A camera bracket straddles a robot arm made of two parallel plates. One M5 bolt passes through bracket and arm and clamps the camera at the chosen tilt. This part keeps the plates from being squeezed together.

Requirements:
- Plates 4 mm thick, with their inner faces 22 mm apart. Each has a 7.5 mm hole on the bolt's axis.
- The bolt must find its way through after the arm has been assembled, so the part may not drop out of line.
- The bracket's cheeks lie against the plates' outer faces; nothing may touch them there except the plates.
- Bolt tension up to 2 kN.
- 150 a year, in dusty air.

A plain tube would hold the plates apart, but it could slip sideways before the bolt is in. Stepped ends solve that. They are 7.4 mm in diameter and stand 2.5 mm deep in the plates' holes, so the part stays in line by itself. They end 1.5 mm short of the outer faces and can't touch the bracket.

Between the steps the body is 22 mm long and 10 mm in diameter. Its shoulders carry the clamp load on a ring from 7.5 to 9.4 mm, which is 25 mm². At 2 kN that makes 80 MPa, which 6061 bears without yielding.

The bore is 5.3 mm, clearance for the M5 bolt. Everything is round, so the part is drilled and turned from bright bar.

The part in CadQuery (millimetres):

```python
"""Camera spacer. Its ends stand in the arm plates, which so keep it in line for the tilt bolt."""

import cadquery as cq

CLEAR = {2.5: 2.7, 3: 3.4, 4: 4.5, 5: 5.3, 6: 6.4}  # clearance holes
EDGE = 0.3  # lead-in on turned edges
RUN = 0.1
ARM_GAP = 22

CAMERA_SPACER_SEAT, CAMERA_SPACER_END_L = 7.5, 2.5
ARM_SPACER_D = 10

end, length = CAMERA_SPACER_SEAT - RUN, ARM_GAP + CAMERA_SPACER_END_L

ends = (
    cq.Workplane("XY", origin=(0, 0, -CAMERA_SPACER_END_L))
    .circle(end / 2)
    .extrude(length + CAMERA_SPACER_END_L)
)
spacer = (
    cq.Workplane("XY")
    .circle(ARM_SPACER_D / 2)
    .extrude(ARM_GAP)
    .edges("%CIRCLE")
    .chamfer(EDGE)
    .union(ends)
    .faces(">Z")
    .workplane()
    .hole(CLEAR[5])
    .faces("<Z or >Z")
    .edges()
    .chamfer(EDGE)
)

result = spacer
```
